A dividing head's crank arm slides on its shaft to suit different hole circles, and one screw then clamps it. This part spreads the screw's force over the arm.

- The arm is 26 mm wide, with a 10 mm slot along its middle. The screw stands in the slot.
- The shaft's end lies 1 mm below the arm's outer face, and its M6 thread is 11 mm deep.
- The screw is an M6 × 12 cap screw with a 10 mm head. At least 6 mm of it must engage the shaft.
- Once clamped, the arm must not slide when a hand pushes along the slot with 80 N.
- The plunger's sleeve comes as near as 19.5 mm to the screw's axis.
- The user's fingers pass close by at every turn.
- Oil, coolant and chips are present.
- Make 1,500 a year.

The screw's head is no wider than the slot it stands over, so the force has to be carried across to the arm on both sides. A 20 mm washer reaches 5 mm past each edge of the slot and stays within the arm's width.

To resist 80 N at a friction of 0.15, counting the washer's face alone, the screw must clamp with about 530 N. The washer rests on 123 mm² of the arm, so that is only 4 MPa.

The middle bends most, since it bridges the slot, and it is 4 mm thick there. That still leaves 12 − 4 − 1 = 7 mm of screw in the shaft. Towards the rim the bending fades, so a cone takes the thickness down to 1.2 mm and leaves no tall edge near the fingers. The flat on top is 12 mm across, to seat the 10 mm head.

The bore is 6.6 mm, a clearance for M6. The washer is turned complete from 11SMnPb30 bar and blackened.

CAD program (CadQuery, mm):

```python
"""Crank washer."""

import cadquery as cq

WASHER_T = 4
CRANK_WASHER = [(6.6, 0), (20, 0), (20, 1.2), (12, WASHER_T), (6.6, WASHER_T)]


result = (
    cq.Workplane("XZ")
    .polyline([(d / 2, z) for d, z in CRANK_WASHER])
    .close()
    .revolve(360, (0, 0), (0, 1))
)
```
